Three of these members lie crosswise under the seat of a robot ride, which makes 1200 a year. Measured from its middle, each one ends against frame tubes 40 mm square whose inner faces stand at ±290 mm, and carries the seat's 8 mm side plates at ±244 mm; two of the three also rest on a 25 mm aluminium plate that reaches to ±150 mm. When the ride is shaken, a side plate presses or pulls with up to 2.4 kN, and all weight is taken from the rider's allowance.

Between the big plate's edge and the seat's side plate the member overhangs by 244 − 150 = 94 mm. With 2.4 kN there it bends under 226 N m.

A 40 mm square tube matches the frame tubes it meets, so their faces lie flush. It is sawn square from 6061-T6 stock to 580 mm, with no holes, and welds to the aluminium round it. One weighs 0.87 kg; the same tube in steel would weigh 2.5.

The wall is 4 mm, which gives a section modulus of 5.9 cm³. Even if one tube takes the whole force, it sees 38 MPa. Beside a weld this alloy keeps a yield strength of about 105 MPa, and all the loaded places here are beside welds. The thick wall also stands up better to being welded to a 25 mm plate.

That margin holds for a single load, not for years of shaking. Pressing and pulling swing the stress by 2 × 38 = 76 MPa, and where a fillet weld ends, as at the big plate's edge, aluminium bears only about 20 MPa of swing two million times. A tube that takes the whole force lasts about 2,000,000 × (20 / 76)³ = 36,000 full swings; one at half the force counts as an eighth. So the swings must be counted, the welds at the plate's edge stripped of their paint and checked for cracks with dye penetrant every 10,000, and the frame scrapped at 36,000, or at the first crack.

The part in FreeCAD (millimetres):

```python
"""Cross tube, along x from its end at x = 0; its middle is at x = 290."""

import FreeCAD as App
import Part
from FreeCAD import Vector

TUBE = 40
TUBE_CORNER = 5
CROSS_WALL = 4
FRAME_HALF = 310


def bar(side, corner, start, end):
    """A square bar along x with rounded long edges."""
    box = Part.makeBox(end - start, side, side, Vector(start, -side / 2, -side / 2))
    long_edges = [e for e in box.Edges if e.BoundBox.XLength > (end - start) / 2]
    return box.makeFillet(corner, long_edges)


length = 2 * FRAME_HALF - TUBE

outside = bar(TUBE, TUBE_CORNER, 0, length)
inside = bar(TUBE - 2 * CROSS_WALL, TUBE_CORNER - CROSS_WALL, -50, length + 50)

result = outside.cut(inside)
Part.show(result)
```
